Under each foot of a travelling gantry there is a 60 mm gap above the bed, and fingers could reach through it from the table side to a driving gear about 160 mm behind. This guard closes the gap and travels with the foot. The foot is a plate 548 mm long and 15 mm thick, and its edge has three M5 threads 240 mm apart, 67.5 mm above the bed. The gantry's cover, a 1.5 mm sheet with holes for the same screws, lies against that edge, and the guard is fixed on top of it. The guard must not touch the bed, and the edge of a rolling table passes 15 mm in front of the surface it is fixed to. Its ends must stay within the foot's length, because folding covers join on there. It carries no load beyond a knock by hand. Two per machine come to 120 a year.

Only 15 mm is free beside the table, so the guard is a flat sheet. In 1.5 mm DC01 steel, with low-headed screws, it leaves over 10 mm.

It is 538 mm long, about 5 mm short of the foot at each end, and 72 mm high. The lower edge runs 6 mm above the bed. That clears the bed along the whole travel, and a slot of 6 mm lets in no more than a fingertip, far from the gear. The upper edge laps over the foot's edge and has three 5.5 mm holes for the M5 screws.

The sheet is laser-cut with its holes, the corners are rounded to 3 mm for the hands that fit it, and it is powder coated. It is symmetrical from end to end, so one piece serves both feet.

CAD program (CadQuery, mm):

```python
"""Skirt, drawn in its place on the right foot: z is the height above the floor, with the bed's top at 652; x is counted from the machine's middle, and the table lies toward -x; the foot runs from y = 15.5 to 563.5."""

import cadquery as cq

SHEET = 1.5
CLEARANCE = {3: 3.4, 4: 4.5, 4.2: 4.5, 5: 5.5, 6: 6.6, 8: 9}


def mid(span):
    return (span[0] + span[1]) / 2


def size(span):
    return span[1] - span[0]


UPRIGHT_X = (750, 1050)
GUIDE_25_TOP = 40  # ISO 12090 size 25
BED_TOP = 652
RAIL_BED = (50, 20, 1500)
RAIL_Z = BED_TOP + RAIL_BED[1]
PLATE = 15
FOOT_Z = (RAIL_Z + GUIDE_25_TOP, RAIL_Z + GUIDE_25_TOP + PLATE)
SKIRT_Y = (21, 559)
SKIRT_Z = (BED_TOP + 6, FOOT_Z[1] + 3)
INNER_LOW_SCREWS = [(y, mid(FOOT_Z)) for y in (50, 290, 530)]


result = (
    cq.Workplane("YZ", origin=(UPRIGHT_X[0] - SHEET, 0, 0))
    .center(mid(SKIRT_Y), mid(SKIRT_Z))
    .rect(size(SKIRT_Y), size(SKIRT_Z))
    .extrude(SHEET)
    .edges("|X")
    .fillet(3)
    .faces(">X")
    .workplane(origin=(UPRIGHT_X[0], 0, 0))
    .pushPoints(INNER_LOW_SCREWS)
    .hole(CLEARANCE[5])
)
```
